On the right side of a rover, one mount a year hangs the single front wheel, with its gearmotor inside, from a 25 mm square arm with 6 mm slots. The datum is the wheel's axis and the arm's middle plane. The arm's underside is 17.5 mm up; it ends over the axis and runs rearward, with M4 threads in its slot 29 and 44 mm back. The motor, 25 mm across and 56 mm long, has its face 93.5 mm out and a plug 34 mm out that a finger must reach. Its plate has a 28 mm pilot, 1.5 mm long, and three M3 screws on a 36 mm circle, one of them on the side to which the plug faces. The hollow wheel spans 55.5 to 125.5 mm, with an 87 mm mouth, and a fixed dust disc with a 44.4 mm bore sits 56.5 mm out. At worst 54 N pushes up on the tyre's outer edge.

The wheel sits far outboard, so the foot is twisted about the arm: 54 N × 125 mm = 6.8 N·m. Over half the 25 mm foot that asks 540 N from two M4 screws, which give about 1,000 N each at 0.8 N·m.

I print the mount in ABS with its 32 mm barrel upright, as one piece from foot to motor plate. The foot reaches 52 mm back and is 4 mm thick under the screws, with 12.5 mm recesses for wide washers. A key in the arm's slot keeps it straight.

An 18 mm window opens the barrel at the motor's plug. It is the weakest section: about 960 mm³ remain in its weakest direction, and 54 N at the tyre's outer edge gives at most about 5 MPa across the layers. The window faces up and rearward, 60° from vertical. A shoulder seats the dust disc, and the barrel's end flares to 44 mm for three inserts.

CAD program (OpenSCAD, mm):

```openscad
// Right lone mount. The wheel's axis is z, which runs outward; z = 0 lies 27.5 mm outboard of the arm's middle plane. x runs forward along the arm, and y up, square to it.

$fn = 96;
eps = 0.01;

LONE_DROP = 30;  // lone axle under the long arm's centre line
ROCKER_Y = 80;  // from the rover's middle plane to the arm's
BOGIE_Y = 120;  // and to that of the beam that carries the side's other two wheels
LEAD = 0.5;  // lead-in chamfers
CLEAR_M4 = 4.5;
INSERT_M3 = 4;
WASHER_M4 = [4.3, 12];
PROFILE = 25;
SLOT = 6;
FACE = PROFILE / 2;
WHEEL_Z = 28;
MOTOR_L = 56;
MOTOR_FACE = 66;
MOTOR_BORE = 25.4;
MOTOR_SOCKET_H = 6.2;  // the motor's JST XH socket
FINGER_WINDOW = 18;  // the way to it through a lone mount
MOTOR_SOCKET_Z = MOTOR_FACE - MOTOR_L - MOTOR_SOCKET_H / 2;
BOSS_D = 44;
BARREL_D = 32;
BARREL_RIM = 9;
SHIELD_T = 1;
SHIELD_Z = WHEEL_Z + 1;
SHIELD_SHOULDER = 47;
PLATE_PILOT_D = 28;
PLATE_PILOT = 1.5;
NOSE_PCD = 36;
BARREL_END = MOTOR_FACE + PLATE_PILOT;
PAD_L = 52;  // lone mount's foot
PAD_T = 4;
PAD_HOLES = [29, 44];
LONE_CLOCK = 60;  // turns the motor's socket rearward from straight up

inner = ROCKER_Y - BOGIE_Y;
top = LONE_DROP - FACE;

module rod(d, z0, z1) {
    translate([0, 0, z0]) cylinder(d = d, h = z1 - z0);
}

// The tube that carries a gearmotor into its wheel, with a seat for the dust shield and a rim for the motor's plate.
module motor_barrel() {
    flare = 8;
    rotate_extrude()
        polygon([
            [0, inner],
            [BARREL_D / 2, inner],
            [BARREL_D / 2, SHIELD_Z - 1 - flare],
            [SHIELD_SHOULDER / 2, SHIELD_Z - 1],
            [SHIELD_SHOULDER / 2, SHIELD_Z],
            [BOSS_D / 2, SHIELD_Z],
            [BOSS_D / 2, SHIELD_Z + SHIELD_T],
            [BOSS_D / 2 - LEAD, SHIELD_Z + SHIELD_T + 0.6],
            [BARREL_D / 2, SHIELD_Z + SHIELD_T + 0.6],
            [BARREL_D / 2, BARREL_END - BARREL_RIM - flare],
            [BOSS_D / 2, BARREL_END - BARREL_RIM],
            [BOSS_D / 2, BARREL_END],
            [0, BARREL_END]
        ]);
}

module motor_bores(clock = 0) {
    pilot_r = PLATE_PILOT_D / 2 + 0.15;
    chamfer = 0.3;
    rod(MOTOR_BORE, inner - eps, BARREL_END + eps);
    rod(2 * pilot_r, BARREL_END - PLATE_PILOT - 0.5, BARREL_END + eps);
    translate([0, 0, BARREL_END - chamfer])
        cylinder(r1 = pilot_r, r2 = pilot_r + chamfer + eps, h = chamfer + eps);
    for (i = [0:2])
        rotate([0, 0, 90 + clock + i * 120])
            translate([NOSE_PCD / 2, 0, 0])
                rod(INSERT_M3, BARREL_END - 8, BARREL_END + eps);
}

module foot() {
    translate([0, 0, inner])
        linear_extrude(PROFILE)
            difference() {
                union() {
                    circle(d = BOSS_D);
                    polygon([[0, top], [-PAD_L, top], [-PAD_L, top - PAD_T - 2], [-BOSS_D / 4, -top]]);
                }
                translate([-PAD_L, top]) square([PAD_L + BOSS_D, BOSS_D]);
            }
    // key in the arm's slot
    translate([-18, top - eps, inner + FACE - SLOT / 2 + 0.15])
        cube([16, 1.4 + eps, SLOT - 0.3]);
}

difference() {
    union() {
        foot();
        motor_barrel();
    }
    motor_bores(LONE_CLOCK);
    translate([0, 0, MOTOR_SOCKET_Z])
        rotate([0, 0, LONE_CLOCK])
            rotate([-90, 0, 0])
                rod(FINGER_WINDOW, 0, BARREL_D);
    for (x = PAD_HOLES)
        translate([-x, top, inner + FACE])
            rotate([90, 0, 0]) {
                rod(CLEAR_M4, -eps, PAD_T + eps);
                rod(WASHER_M4[1] + 0.5, PAD_T, BOSS_D);
            }
}
```
